Each half of a crop sprayer's boom sticks out sideways from the middle of a side rail, and must come off for the road by drawing one bolt at this joint. Rail and boom root are 18 mm carbon tubes whose level axes cross at right angles; from that point the rail is bare for 88 mm each way and has an upright 3.2 mm hole at the crossing, while the boom begins 13 mm out and has an upright 3.2 mm hole at 48 mm. A strut carries the boom's weight, so the joint's worst load is a knock of 20 N fore or aft at the tip, 1,030 mm out; spray wets it, and 300 are needed a year.

The knock bends the joint in the level plane with 20 x 1.03 = 20.6 N m, and nothing else braces the boom fore and aft. So the shape is long in that plane: a ring 60 mm long on the rail, a socket reaching 62 mm out, and a 5 mm gusset on each side between them, which runs into the socket's wall about 43 mm out. Where the socket leaves the ring, that keeps the stress near 7 MPa.

The boom sits 49 mm deep. The 18.25 mm bore lets it slide out by hand; the price is play at the tip, fore and aft. At the drawn size the socket gives 0.25 / 49 x 993 = 5 mm each way, reckoned from its middle, and the ring, as loose on the rail, adds 0.25 / 60 x 1,030 = 4 mm: about 9 mm each way in all. One M3 bolt holds the boom and a second keeps the tee on the rail, each with flats for head and nut.

At 300 a year a mould with three slides does not pay, so the tee is sintered in PA12. Sintering holds such a bore only to about ±0.3 mm, and bores 0.3 mm too wide would let the tip play about 21 mm each way. So both are sintered at 17.85 mm, which leaves at least 0.1 mm to cut, and reamed to 18.25 mm before the tee is fitted, the socket right down to its floor.

The part in CadQuery (millimetres):

```python
"""Boom tee. A long closed socket with gussets, bolted to the side rail; one bolt frees the half boom for the road."""

import cadquery as cq

RING_D = 26
RING_BORE = 18.25  # as reamed; sintered at 17.85
RING_FLATS = 24
BOOM_TEE_RUN, BOOM_TEE_BRANCH, BOOM_TEE_BOLT, GUSSET, GUSSET_T = 30, 62, 48, 46, 5


def bolt_seat(body, on, spots):
    """Holes for M3 bolts through a ring, along the plane's normal, with a flat for head and nut."""
    bolts = cq.Workplane(on).pushPoints(spots).circle(3.2 / 2).extrude(RING_D, both=True)
    head = cq.Workplane(on).workplane(offset=RING_FLATS / 2).pushPoints(spots).circle(8 / 2).extrude(2)
    nut = cq.Workplane(on).workplane(offset=-RING_FLATS / 2).pushPoints(spots).circle(8 / 2).extrude(-2)
    return body.cut(bolts).cut(head).cut(nut)


run = cq.Workplane("YZ").circle(RING_D / 2).extrude(BOOM_TEE_RUN, both=True)
branch = cq.Workplane("XZ").circle(RING_D / 2 - 0.2).extrude(-BOOM_TEE_BRANCH)
gusset = (
    cq.Workplane("XY")
    .polyline([
        (2 - BOOM_TEE_RUN, 0),
        (BOOM_TEE_RUN - 2, 0),
        (BOOM_TEE_RUN - 2, RING_D / 2),
        (RING_D / 2 - 2, GUSSET),
        (2 - RING_D / 2, GUSSET),
        (2 - BOOM_TEE_RUN, RING_D / 2),
    ])
    .close()
    .extrude(GUSSET_T / 2, both=True)
)

run_bore = cq.Workplane("YZ").circle(RING_BORE / 2).extrude(2 * BOOM_TEE_RUN, both=True)
socket = (
    cq.Workplane("XY")
    .polyline([
        (0, RING_D / 2),
        (RING_BORE / 2, RING_D / 2),
        (RING_BORE / 2, BOOM_TEE_BRANCH - 0.8),
        (RING_BORE / 2 + 0.8, BOOM_TEE_BRANCH),
        (0, BOOM_TEE_BRANCH),
    ])
    .close()
    .revolve(360, (0, 0), (0, 1))
)

tee = run.union(branch).union(gusset).cut(run_bore).cut(socket)
tee = bolt_seat(tee, "XY", [(0, 0), (0, BOOM_TEE_BOLT)])

result = tee
```
